- Cylinder and valve housing of a toy hand pump for water and air, up to 4.3 bar. Children should see the water.
- Datum: cylinder axis, floor at z = 0.
- Piston: 16.6 mm, bottom at z = 32, stroke 81.5 mm; 3 mm ring on a 12.2 mm land. A 12 mm plug hangs 18 mm below it.
- A guide cap clips round the top, at z = 128.5, and must come off for greasing.
- Ports toward +x, faces at x = 20: outlet at z = 10.5, inlet at z = 22.5. Their fittings have 9.24 mm plugs, 8 and 5 mm long, fixed with solvent cement, which needs 0.16 mm on the diameter.
- Relief port toward -x at z = 14, face at x = -22.5; its 8 mm plug has two catches, 5.8 mm deep.
- Valve balls: 6 mm; this part seats those of outlet and relief.
- Valve springs: 5 mm outside; as fitted, 5.7 mm long at inlet and outlet, 8 mm at the relief. The inlet's stands in this part, whose ribs centre it and stop the ball after 1.2 mm.
- Stands on the floor, or in four 8 mm holes on a 20 mm square.
- Yearly: 30,000.

Any joint between cylinder and foot would have to hold 4.3 bar, so both are one injection moulding, in clear ABS to show the water.

A polished core needs draft, and the ring must still seal. At 0.22 degrees the bore grows from 16.8 mm to 17.5 mm, and the ring's squeeze falls from 23% at the bottom to 12% at the top. With air, the pressure peaks low in the stroke, where the squeeze is greater. The mouth opens to 18.6 mm to lead the ring in.

Outside, the tube is 21 mm. The wall is at least 1.7 mm along the stroke, so the hoop stress is at most 0.43 x 8.8 / 1.7 = 2.2 MPa.

Below the piston's stop a narrower chamber takes the plug. Outlet and relief have 45 degree conical seats, which the balls touch on a 4.2 mm circle. Two ramped lugs near the top hold the guide cap. Two wings, 40 mm overall, carry two of the four feet.

The tube's underside is flat at z = 4, level with the plate's top when the feet are in its holes. If it bulged to z = 3.4, it would meet the rim of the plate's middle hole first, and hold the foot up by 0.3 mm. The slide that forms the hollow feet forms this face too, so it needs no draft. The floor is 2 mm thick, and 4.3 bar bends it with about 0.75 x 0.43 x (6.8 / 2)² = 3.7 MPa.

The hose nut on the outlet's fitting is 13.6 mm wide and reaches down to z = 3.7, 0.3 mm below the plate's top. So in a plate the pump stands at a corner, with its outlet pointing out over it: the corner ends 21.2 mm from the cylinder's axis, and the nut begins at 22 mm.

The model, in build123d:

```python
"""Barrel. Barrel and foot are one moulding, with two ramped lugs for the collar."""

from math import radians, sqrt, tan
from build123d import *

GRID = 10
HALF = GRID / 2
SIDES = (-1, 1)
HOLE_D = 8
HOLE_FLARE = 0.08
GRIP, GRIP_RIBS, GRIP_RIB_SPAN, STUD_CORE_D = 0.09, 3, 18, 7.92
STUD_D, STUD_L, STUD_PLAIN, STUD_BORE, STUD_DISH = HOLE_D + GRIP, 5, 3, 5.4, 0.2
LEAD_IN = 0.4
DRAFT, ROUND_DRAFT = 0.5, 1.3  # on flat walls; on round ones and in sockets
GUIDE_D = 7.3
SOCKET_D = 9.4
CATCH_PLAY = 0.05
BARREL_D, BARREL_TOP, PISTON_Z = 21, 128.5, 32
BORE_D, BORE_DRAFT = 16.8, 0.22  # on a polished core; the ring is squeezed 23% at the bottom of the stroke and 12% at the top
BORE_MOUTH_D, BORE_MOUTH_L = 18.6, 1.8  # leads the ring in at 17 degrees
LUG_D, LUG_H, LUG_Z = 4, 0.8, 122.5
FOOT_STUD_L, FOOT_FLOOR, CHAMBER_D = 4, 2, 14.4
WING_SPAN, WING_TOP = 40, 18
PUMP_FEET_R = GRID * sqrt(2)  # four studs on a square of two grid steps
OUTLET_Z, INLET_Z, RELIEF_Z, PORT_D, PORT_X = 10.5, 22.5, 14, 12.2, 20
RELIEF_BOX = (12.6, 13)
BALL_D, SEAT_D, SEAT_APEX_X, INLET_FLOOR_X, INLET_PLUG_L, PLUG_L, VALVE_LIFT = 6, 3, 8, 8.5, 5, 8, 1.2
VALVE_RIB_R = 2.7
VALVE_RIB_T = 1
BALL_RISE = BALL_D / sqrt(2)
VALVE_SPRING = dict(wire=0.3, outer=5, active_coils=5, free_length=7.5, fitted_length=5.7)
RELIEF_SPRING = dict(wire=0.5, outer=5, active_coils=9, free_length=16.5, fitted_length=8)
PLUG_ARM_W, PLUG_CATCH_Z = 2.6, (5.8, 7.6)
ABOVE = (Align.CENTER, Align.CENTER, Align.MIN)
TAPER = tan(radians(ROUND_DRAFT))


def facing(origin, way):
    return Plane(origin=origin, z_dir=way)


def turned(*points):
    """Half a section, as (radius, z) corners, to revolve about Z."""
    with BuildSketch(Plane.XZ) as section:
        with BuildLine():
            Polyline(*points, close=True)
        make_face()
    return section.sketch


def grip_ribs(*corners):
    """The ribs of a stud or peg, from half their section."""
    with BuildPart() as rib:
        revolve(Rot(0, 0, -GRIP_RIB_SPAN / 2) * turned(*corners), Axis.Z, GRIP_RIB_SPAN)
    return [Rot(0, 0, 90 + 360 * k / GRIP_RIBS) * rib.part for k in range(GRIP_RIBS)]


def stud(length=STUD_L, drafted=False):
    """A hollow stud, rooted a little below z = 0; one that stands along the mould's pull tapers toward its end."""
    r, crest, ease = STUD_CORE_D / 2, STUD_D / 2, HOLE_FLARE / 2 if drafted else 0
    ribs = grip_ribs((r - 0.5, -0.3), (crest, -0.3), (crest, STUD_PLAIN), (crest - ease, length - 0.7), (r - 0.5, length - 0.1))
    with BuildPart() as part:
        revolve(turned((0, -0.3), (r, -0.3), (r, STUD_PLAIN), (r - ease, length - LEAD_IN), (r - ease - LEAD_IN, length),
                       (STUD_BORE / 2 + length * TAPER, length), (STUD_BORE / 2, STUD_DISH), (0, 0)), Axis.Z)
        add(ribs)
    return part.part


def valve_ribs(z, angles=(90, 210, 330)):
    """Ribs that centre a valve's spring and stop its ball."""
    with BuildSketch(Plane.XY.offset(z)) as ribs:
        with Locations(*[Rot(0, 0, angle) * Pos(VALVE_RIB_R, 0) for angle in angles]):
            Rectangle(GUIDE_D / 2 - VALVE_RIB_R + 0.3, VALVE_RIB_T, align=(Align.MIN, Align.CENTER))
    return ribs.sketch


def floor_to_ball(sizes):
    """From the far end of a valve's spring to the centre of the ball that lies in it."""
    return sizes["fitted_length"] + sqrt((BALL_D / 2) ** 2 - (sizes["outer"] / 2 - sizes["wire"]) ** 2)


def rib_length(sizes):
    return floor_to_ball(sizes) - VALVE_LIFT - sqrt((BALL_D / 2) ** 2 - VALVE_RIB_R**2)


OUTLET_BALL_X = SEAT_APEX_X + BALL_RISE
RELIEF_X = OUTLET_BALL_X + floor_to_ball(RELIEF_SPRING)


def barrel_bore():
    """The room of the chamber, the piston's stop, the unbroken bore and its lead-in."""
    floor, mouth = FOOT_STUD_L + FOOT_FLOOR, BARREL_TOP - BORE_MOUTH_L
    with BuildPart() as room:
        revolve(turned((0, floor), (CHAMBER_D / 2 - 0.4, floor), (CHAMBER_D / 2, PISTON_Z), (BORE_D / 2, PISTON_Z),
                       (BORE_D / 2 + (mouth - PISTON_Z) * tan(radians(BORE_DRAFT)), mouth), (BORE_MOUTH_D / 2, BARREL_TOP), (0, BARREL_TOP)), Axis.Z)
    return room.part


def valve_seat(mouth):
    """The room of a ball's seat and its plug's socket, from the barrel's axis out to the mouth."""
    with BuildPart() as room:
        revolve(turned((0, 0), (SEAT_D / 2, 0), (SEAT_D / 2, SEAT_APEX_X + SEAT_D / 2), (GUIDE_D / 2, SEAT_APEX_X + GUIDE_D / 2), (GUIDE_D / 2, mouth - PLUG_L),
                       (SOCKET_D / 2, mouth - PLUG_L), (SOCKET_D / 2 + PLUG_L * TAPER, mouth), (0, mouth)), Axis.Z)
    return room.part


RELIEF_WINDOW_X = (PLUG_CATCH_Z[0] - CATCH_PLAY - RELIEF_X, PLUG_L - RELIEF_X - 0.1)

r, wing_floor = BARREL_D / 2, WING_TOP - FOOT_FLOOR
outlet, inlet, relief = facing((0, 0, OUTLET_Z), (1, 0, 0)), facing((0, 0, INLET_Z), (1, 0, 0)), facing((0, 0, RELIEF_Z), (-1, 0, 0))
with BuildPart() as well:
    revolve(turned((0, 0), (SEAT_D / 2, 0), (SEAT_D / 2, INLET_FLOOR_X), (GUIDE_D / 2 - 0.15, INLET_FLOOR_X), (GUIDE_D / 2, PORT_X - INLET_PLUG_L),
                   (SOCKET_D / 2, PORT_X - INLET_PLUG_L), (SOCKET_D / 2 + INLET_PLUG_L * TAPER, PORT_X), (0, PORT_X)), Axis.Z)
    extrude(valve_ribs(INLET_FLOOR_X), amount=rib_length(VALVE_SPRING), taper=DRAFT, mode=Mode.SUBTRACT)
with BuildPart() as lugs:
    with Locations(facing((0, 0, LUG_Z), (0, 1, 0))):
        Cylinder(LUG_D / 2, BARREL_D + 2 * LUG_H + 1)
    revolve(turned((0, LUG_Z - LUG_D), (r + LUG_H, LUG_Z - LUG_D), (r + LUG_H, LUG_Z - LEAD_IN), (r + 0.1, LUG_Z + LUG_D / 2), (0, LUG_Z + LUG_D)), Axis.Z, mode=Mode.INTERSECT)
with BuildPart() as part:
    # The underside is flat, so that the foot seats on a plate
    revolve(turned((0, FOOT_STUD_L), (r, FOOT_STUD_L), (r, BARREL_TOP - LEAD_IN), (r - 0.2, BARREL_TOP), (0, BARREL_TOP)), Axis.Z)
    add(lugs.part)
    with BuildSketch(Plane.YZ):
        with Locations((0, FOOT_STUD_L)):
            Rectangle(WING_SPAN, WING_TOP - FOOT_STUD_L, align=(Align.CENTER, Align.MIN))
    extrude(amount=HALF, both=True, taper=DRAFT)
    # The ports start off the axis, inside the tube, so that the outlet's wide end stays above the underside
    with Locations(outlet.offset(HALF), inlet.offset(HALF)):
        Cone(PORT_D / 2 + (PORT_X - HALF) * TAPER, PORT_D / 2, PORT_X - HALF, align=ABOVE)
    with BuildSketch(Plane.YZ):
        with Locations((0, RELIEF_Z)):
            Rectangle(*RELIEF_BOX)
    extrude(amount=-RELIEF_X, taper=DRAFT)
    with Locations((0, 0, FOOT_STUD_L)):
        with PolarLocations(PUMP_FEET_R, 2):
            Cylinder(STUD_D / 2 + 0.2, OUTLET_Z - FOOT_STUD_L, align=ABOVE)
    with Locations(facing((0, 0, FOOT_STUD_L), (0, 0, -1))):
        with PolarLocations(PUMP_FEET_R, 4):
            add(stud(FOOT_STUD_L))
    add(barrel_bore(), mode=Mode.SUBTRACT)
    with Locations(*[(0, side * PUMP_FEET_R, FOOT_STUD_L - STUD_DISH) for side in SIDES]):
        Cone(STUD_BORE / 2, STUD_BORE / 2 - 0.3, wing_floor - FOOT_STUD_L, align=ABOVE, mode=Mode.SUBTRACT)
    for port, room in ((outlet, valve_seat(PORT_X)), (relief, valve_seat(RELIEF_X)), (inlet, well.part)):
        with Locations(port):
            add(room, mode=Mode.SUBTRACT)
    with Locations((sum(RELIEF_WINDOW_X) / 2, 0, RELIEF_Z)):
        Box(RELIEF_WINDOW_X[1] - RELIEF_WINDOW_X[0], 2 * RELIEF_BOX[0], PLUG_ARM_W + 0.2, mode=Mode.SUBTRACT)

result = part.part
```
